People work beside this robot arm, and each wrist joint needs a cover over its electronics that resists knocks and splashes and comes off for service. The housing is a 79 mm barrel, with a bead 80 mm across at its rim, cut off 15° out of square with the axis and highest at 0°; taking the point where the rim's plane crosses the axis as datum, three M3 posts end 24 mm up on a 58 mm circle at 60°, 180° and 300°, and a 69 mm circuit board has its top at 15.6 mm, with plugs and wires 12 mm above it. A sponge gasket, 3 mm wide and 3 mm thick, lies on the rim and seals when squeezed to 2 mm, and each post's M3 socket head screw has a 0.5 mm sealing washer under its head; plan for 4,500 caps a year.

PC-ABS takes knocks, and injection moulding gives the slanted rim at no extra work if the mould parts along it. The wall is 2.2 mm, with 1.5° of draft on the crown.

The top stands 31 mm above the datum, so its inside is 13.2 mm over the board and clears the wires. Inside, a step stops 2 mm above the housing's rim and squeezes the gasket. A skirt, drafted from 1.3 to 1.1 mm, laps 2 mm over the housing, with 0.2 mm of play at the rim's high side and 0.4 mm at its low side, and sheds water before it reaches the sponge.

Three bosses rest on the posts, so the screws can't crush the gasket further. Their heads lie in open notches 8 mm wide and end 1.3 mm under the top, where they catch nothing. The rim's bead and the crown's edges are rounded for hands. Shallow grooves rib the top.

The part in CadQuery (millimetres):

```python
"""Small cap. The brief's datum is at Z = 33 on the axis; Z looks to the cap's top, and X to 0°."""

import math
import cadquery as cq

CLEAR = {2: 2.4, 2.5: 2.9, 3: 3.4, 4: 4.5, 8: 9}
CAP_DRAFT = 1.5
BEAD_DRAFT = 1
SKIRT_DRAFT = 0.6
RIM_SLANT = 15
RIM_BEAD = 0.5
BEAD_ROUND, BEAD_BLEND = 2.8, 1.2  # top of the cap's bead
CROWN_HEIGHT, CROWN_INSET, NOTCH = 3, 3.5, 8  # a wrist cap's raised top, and the notches for its screws
FACET, FACET_LIFT, FACET_ASIDE, FACET_ANGLE = 78.4, 20, 1, 28  # the cone, square to the rim, that slopes a wrist cap's long side
CROWN_SLOPE = (5.5, 5)  # inside a wrist cap, behind its shoulder: inward, down
SLOPE_ROOT, FACET_ROOT, BOSS_ROOT, NOTCH_ROOT = 4, 2.2, 1.1, 0.8  # radii of its inside corners
SKIRT, SKIRT_WALL, SKIRT_PLAY = 2, 1.3, 0.2  # where the cap laps over the housing
GROOVE_WIDTH, GROOVE_PITCH, GROOVE_DEPTH, GROOVE_ANGLE = 2, 4.5, 0.4, 45  # ribbing on the cap's top
GASKET_GAP = 2
CAP_STANDOFF = 30
CAP_ANGLES = (60, 180, 300)
BARREL, RIM = 79, 33
TOP, CAP_WALL, CAP_EDGE, BEAD, CAP_CIRCLE = 64, 2.2, 2.8, 5, 58
PLATE_TOP = 27
CAP_SEAT = PLATE_TOP + CAP_STANDOFF


def slope(angle):
    return math.tan(math.radians(angle))


def polar(radius, angle):
    return radius * math.cos(math.radians(angle)), radius * math.sin(math.radians(angle))


def turned(profile):
    """Revolves a profile of (diameter, z) about Z."""
    points = [(d / 2, z) for d, z in profile]
    return cq.Workplane("XZ").polyline(points).close().revolve(360, (0, 0, 0), (0, 1, 0))


def new_edges(body, *parts):
    """The edges where the parts meet in the body: those that lie on no edge of the parts."""
    old = cq.Compound.makeCompound([e for part in parts for e in part.edges().vals()])
    return body.edges().filter(
        lambda e: old.distance(cq.Vertex.makeVertex(*e.positionAt(0.5).toTuple())) > 0.001
    )


def cap_holes():
    return [polar(CAP_CIRCLE / 2, a) for a in CAP_ANGLES]


def rim_plane(lift=0.0):
    return cq.Plane(origin=(0, 0, RIM + lift), xDir=(0, 1, 0), normal=(-slope(RIM_SLANT), 0, 1))


def cap_diameter(z):
    return BARREL - 2 * (z - RIM + slope(RIM_SLANT) * BARREL / 4) * slope(CAP_DRAFT)


def facet_cone(wall=0.0):
    across = lambda z: FACET - 2 * wall / math.cos(math.radians(FACET_ANGLE)) - 2 * z * slope(FACET_ANGLE)
    cone = turned([(0, -BARREL), (across(-BARREL), -BARREL), (across(RIM), RIM), (0, RIM)])
    place = cq.Location(rim_plane(FACET_LIFT)) * cq.Location((0, FACET_ASIDE, 0), (0, 0, 1), -90)
    return cq.Workplane(obj=cone.val().moved(place))


def cap_crown():
    """The cap's wall and top. A wrist cap has a shoulder round its top, and a facet down its long side."""
    shoulder = TOP - CROWN_HEIGHT
    inset = 2 * CROWN_INSET
    wall = (
        turned([(0, 0), (cap_diameter(0), 0), (cap_diameter(shoulder), shoulder), (0, shoulder)])
        .faces(">Z").edges().fillet(CAP_EDGE)
    )
    raised = turned([(0, shoulder), (cap_diameter(shoulder) - inset, shoulder), (cap_diameter(TOP) - inset, TOP), (0, TOP)])
    return wall.union(raised).faces(">Z").edges().fillet(CAP_EDGE).intersect(facet_cone())


def cap_wells(floor, wider=0.0):
    """Round the screws' heads; on a wrist cap they are open to the side, and rounded at the floor."""
    well = (
        cq.Workplane("XY", origin=(BARREL / 2, 0, floor))
        .slot2D(BARREL - CAP_CIRCLE + NOTCH + wider, NOTCH + wider)
        .extrude(10, taper=-CAP_DRAFT)
    )
    if not wider:
        well = well.faces("<Z").edges().fillet(NOTCH_ROOT)
    wells = cq.Workplane("XY")
    for angle in CAP_ANGLES:
        wells = wells.add(well.rotate((0, 0, 0), (0, 0, 1), angle))
    return wells


def crown_room():
    """The room under the top, round the three screw bosses. In a wrist cap it slopes behind the shoulder, and every corner is rounded."""
    radius, top = lambda z: cap_diameter(z) / 2 - CAP_WALL, TOP - CAP_WALL
    inward, down = CROWN_SLOPE
    section = (
        cq.Sketch()
        .polygon([(0, 0), (radius(0), 0), (radius(top - down), top - down), (radius(top) - inward, top), (0, top), (0, 0)])
        .vertices("not (<X or <Y)")
        .fillet(SLOPE_ROOT)
    )
    crown = cq.Workplane("XZ").placeSketch(section).revolve(360, (0, 0, 0), (0, 1, 0))
    facet = facet_cone(CAP_WALL)
    room = new_edges(crown.intersect(facet), crown, facet).fillet(FACET_ROOT)
    bosses = cap_wells(CAP_SEAT, 1.6 * CAP_WALL)
    return new_edges(room.cut(bosses), room, bosses).fillet(BOSS_ROOT)


def ribbing():
    field = cap_diameter(TOP) / 2 - CAP_EDGE - (CROWN_INSET + 1)
    count = int((field - GROOVE_WIDTH) / GROOVE_PITCH)
    top = cq.Plane(origin=(0, 0, TOP))
    return (
        cq.Workplane(top)
        .transformed(rotate=(0, 0, GROOVE_ANGLE))
        .rarray(GROOVE_PITCH, 1, 2 * count + 1, 1)
        .rect(GROOVE_WIDTH, BARREL)
        .extrude(-GROOVE_DEPTH)
        .intersect(cq.Workplane(top).circle(field).extrude(-GROOVE_DEPTH))
        .cut(cq.Workplane(top).pushPoints(cap_holes()).circle(NOTCH / 2 + 2).extrude(-GROOVE_DEPTH))
    )


def cap_outside():
    """The cap as the cavity forms it: crown, bead along the slanted rim, ribbing and screw wells."""
    across = lambda z: BARREL + 2 * (RIM_BEAD + SKIRT_PLAY + SKIRT_WALL) - 2 * (z - RIM) * slope(BEAD_DRAFT)
    bead = (
        turned([(0, 0), (across(0), 0), (across(TOP), TOP), (0, TOP)])
        .cut(cq.Workplane(rim_plane(BEAD)).rect(2 * BARREL, 2 * BARREL).extrude(BARREL))
        .edges("%ELLIPSE").fillet(BEAD_ROUND)
    )
    crown = cap_crown()
    cap = new_edges(bead.union(crown), bead, crown).sort(lambda e: e.Length())[-1].fillet(BEAD_BLEND)
    floor = CAP_SEAT + CAP_WALL
    return (
        cap
        .cut(cq.Workplane(rim_plane(-SKIRT)).rect(2 * BARREL, 2 * BARREL).extrude(-BARREL))
        .cut(ribbing())
        .cut(cap_wells(floor))
        .cut(cq.Workplane("XY", origin=(0, 0, floor)).pushPoints(cap_holes()).circle(CLEAR[3] / 2).extrude(-CAP_WALL))
    )


def cap_room():
    """What the cap's core forms: the room round the three wells, and the step that presses the gasket onto the housing's rim."""
    skirt = lambda z: BARREL + 2 * (RIM_BEAD + SKIRT_PLAY) + 2 * (RIM + slope(RIM_SLANT) * BARREL / 2 - z) * slope(SKIRT_DRAFT)
    step = turned([(0, 0), (skirt(0), 0), (skirt(TOP), TOP), (0, TOP)]).cut(
        cq.Workplane(rim_plane()).workplane(offset=GASKET_GAP).rect(2 * BARREL, 2 * BARREL).extrude(BARREL)
    )
    return crown_room().union(step)


result = cap_outside().cut(cap_room())
```
